We need the upright for the front of a packing cell's welded frame, used in two places, 24 a year. Heights are from the floor, sideways positions from the post's middle.

It stands from 110 to 1,850 mm. A lintel 100 mm wide lies on top, flush with the rear face; a sheet fascia above keeps drips out of the open front half. A sill 100 mm wide and 200 high butts against the rear face from 110 mm up; at one place it is central, at the other it runs from 0 to +100 mm. Hinge plates for a glass door are welded to the front face, 200 mm ahead of the sill's end, with their tops at 185 and 1,685 mm; they lie between -40 and +70 mm. One of the two posts also gets a foot plate 194 mm square.

Count on 10 kN straight down, and a 50 kg door whose centre hangs 0.6 m from its hinges. Indoors, with drips.

One post has to serve both places, so the sill set to one side decides the width: its edge lies 100 mm from the middle, which asks for a face 200 mm wide. The hinge and sill planes are also 200 mm apart. That makes a square 200 x 200 mm hollow section, 1,740 mm long, in S235, which welds easily and is painted with the frame.

The wall is 6 mm. The section is about 4,560 mm², so 10 kN gives 2.2 MPa. The lintel sets it down 50 mm behind the post's middle, and that bending of 500 Nm adds about 1.8 MPa. The door adds 50 x 9.81 x 0.6 = 294 Nm, or about 1 MPa. Strength is no issue; the closed section keeps the door's hinge line from leaning.

The tube is sawn square at both ends, since everything else is welded on. The only hole is one of 8 mm in the rear face, 300 mm above the lower end and so clear of the sill.

The part in CadQuery (millimetres):

```python
"""Front post. Its lower end is z = 0, 110 above the floor; y points to the rear."""

import cadquery as cq

Z_BASE = 110
Z_LINTEL = 1850
FRONT_POST = (200, 200, 6)
VENT = 8  # air hole; the top stays half open beside the lintel too

POST_LENGTH = Z_LINTEL - Z_BASE

w, h, wall = FRONT_POST
bore = (
    cq.Workplane("XY")
    .rect(w - 2 * wall, h - 2 * wall)
    .extrude(POST_LENGTH)
    .edges("|Z")
    .fillet(wall)
)
piece = (
    cq.Workplane("XY")
    .rect(w, h)
    .extrude(POST_LENGTH)
    .edges("|Z")
    .fillet(2 * wall)
    .cut(bore)
)
vent = (
    cq.Workplane("XZ", origin=(0, h / 2, 0))
    .center(0, 300)
    .circle(VENT / 2)
    .extrude(wall)
)

result = piece.cut(vent)
```
